Coolant and chips reach the back of this servo motor, and IP65 is required there. The part wanted encloses the encoder and carries the feedback receptacle.

Datum: the motor's rear face, rearward positive. Four M3 threads lie at 45.8 mm radius, 45°. Four M5 screw heads, 8.5 mm across, stand 6 mm off the face at 49.5 mm radius, one of them 22.5° left of the top as seen from behind. A round flange, 79 mm across and 4 mm high, stands on the face, with an O-ring of 1.5 mm cord round it. The encoder is 69 mm across; with its lead loops it reaches back to 45. Nothing may extend beyond 49.

The receptacle points up. It has a 38 mm square flange with a 1 mm gasket under it, M3 screws on a 29.4 mm square and a 28.6 mm barrel, and needs 14 mm of depth. Its seat is 67 mm above the axis, so that its top is level with that of a power receptacle whose 35 mm flange is centred at -22.5. Both plugs must be turned by hand.

The cover comes off for service. Expect 100 °C inside, and 20,000 pieces a year.

A deep cup with a square neck on its side suits moulding, with a slide for the neck. PBT-GF30 V0 stands heat and coolant and is flame-retardant.

The cup is 49 mm long with 2.4 mm walls, 46.6 mm deep inside, so the lead loops aren't pinched. Its 79.5 mm bore fits over the flange and centres it. A step 1.2 mm deep at the mouth squeezes the 1.5 mm O-ring by 0.3 mm against the motor's face. The rim is widened to 87.4 mm over a height of 4.2 mm and has four lugs for the screws.

The neck is 38 mm square, like the receptacle's flange, and centred at 26. That puts 48.5 mm between the two receptacles and 12 mm between their flanges, room for fingers. The neck can't go further forward: it clears an M5 head by only 0.7 mm. Bosses in its corners take M3 threaded inserts, because screws cut straight into plastic would wear with service. Cores run on below the inserts to keep the bosses from sinking. Walls have 1 degree of draft, the neck 0.7.

CAD program (CadQuery, mm):

```python
"""Encoder cover."""

import math
import cadquery as cq

FEEDBACK_SHELL = (38, 29.4, 31.75, 28.6, 19)
COVER_L, COVER_BORE, COVER_WALL, COVER_RIM_D, COVER_RIM_T, COVER_EDGE, COVER_DRAFT = 49, 79.5, 2.4, 87.4, 4.2, 3, 1
M3_CLEARANCE = 3.4
LUG_R, LUG_D = 45.8, 7.2
ORING_GROOVE_D = 83.2
ORING_DEPTH = 1.2
INSERT_L, INSERT_HOLE = 6, 4
NECK, NECK_X, NECK_TOP, NECK_Z = 38, -2, 67, 26
NECK_H, NECK_CORNER, NECK_BOSS_D, NECK_DRAFT, NECK_CORE_D = 36, 4.2, 8, 0.7, 3.8


def tan(angle):
    return math.tan(math.radians(angle))


def polar(radius, angle):
    return radius * math.cos(math.radians(angle)), radius * math.sin(math.radians(angle))


def circle_of(radius, count, start=0):
    return [polar(radius, start + 360 * k / count) for k in range(count)]


def square_of(side):
    return circle_of(side / math.sqrt(2), 4, 45)


def turned(profile):
    """A half section through (diameter, z), revolved about z."""
    points = [(d / 2, z) for d, z in profile]
    return cq.Workplane("XZ").polyline(points).close().revolve(360, (0, 0, 0), (0, 1, 0))


def pocket(side, screws, boss):
    """The wiring pocket under a receptacle, with a screw boss in each corner."""
    return (
        cq.Sketch()
        .rect(side, side)
        .push(square_of(screws))
        .circle(boss / 2, mode="s")
        .reset()
        .clean()
        .vertices()
        .fillet(1.5)
    )


COVER_POINTS = circle_of(LUG_R, 4, 45)


def cover_room():
    lean = 2 * (COVER_L - COVER_WALL) * tan(COVER_DRAFT)
    room = turned([(0, 0), (ORING_GROOVE_D + 0.1, 0), (ORING_GROOVE_D, ORING_DEPTH), (COVER_BORE, ORING_DEPTH),
                   (COVER_BORE - lean, COVER_L - COVER_WALL), (0, COVER_L - COVER_WALL)])
    return room.faces(">Z").edges().fillet(COVER_EDGE - COVER_WALL + 0.5)


def neck_pocket():
    mouth = pocket(NECK - 2 * COVER_WALL, FEEDBACK_SHELL[1], NECK_BOSS_D)
    return (
        cq.Workplane("XZ", origin=(NECK_X, NECK_TOP, NECK_Z))
        .placeSketch(mouth)
        .extrude(NECK_H, taper=NECK_DRAFT)
    )


outside, lean = COVER_BORE + 2 * COVER_WALL, 2 * COVER_L * tan(COVER_DRAFT)
cover = (
    turned([(0, 0), (outside, 0), (outside - lean, COVER_L), (0, COVER_L)])
    .faces(">Z").edges().fillet(COVER_EDGE)
)

# Rim with four lugs
rim = cq.Workplane("XY").circle(COVER_RIM_D / 2).extrude(COVER_RIM_T, taper=2)
lugs = (
    cq.Workplane("XY")
    .polarArray(LUG_R - LUG_D / 2, 45, 360, 4)
    .slot2D(2 * LUG_D, LUG_D)
    .extrude(COVER_RIM_T, taper=2)
)
cover = cover.union(rim).union(lugs)

# Neck for the size 20 receptacle
grow = NECK_H * tan(NECK_DRAFT)
neck = (
    cq.Workplane("ZX", origin=(NECK_X, NECK_TOP - NECK_H, NECK_Z))
    .placeSketch(cq.Sketch().rect(NECK + 2 * grow, NECK + 2 * grow).vertices().fillet(NECK_CORNER + grow))
    .extrude(NECK_H, taper=NECK_DRAFT)
)
cover = cover.union(neck).cut(cover_room()).cut(neck_pocket())

# Seats for the inserts; their pins run on, and core out the bosses down to the cover's wall
for x, z in square_of(FEEDBACK_SHELL[1]):
    floor = math.sqrt((outside / 2 - lean / 4) ** 2 - (NECK_X + x) ** 2)
    seat = (
        cq.Workplane("XZ", origin=(NECK_X + x, NECK_TOP, NECK_Z + z))
        .circle(INSERT_HOLE / 2)
        .extrude(INSERT_L + 2)
    )
    pin = (
        cq.Workplane("XZ", origin=(NECK_X + x, NECK_TOP - INSERT_L, NECK_Z + z))
        .circle(NECK_CORE_D / 2)
        .extrude(NECK_TOP - INSERT_L - floor, taper=NECK_DRAFT)
    )
    cover = cover.cut(seat).cut(pin)

screw_holes = cq.Workplane("XY").pushPoints(COVER_POINTS).circle(M3_CLEARANCE / 2).extrude(COVER_RIM_T)
result = cover.cut(screw_holes)
```
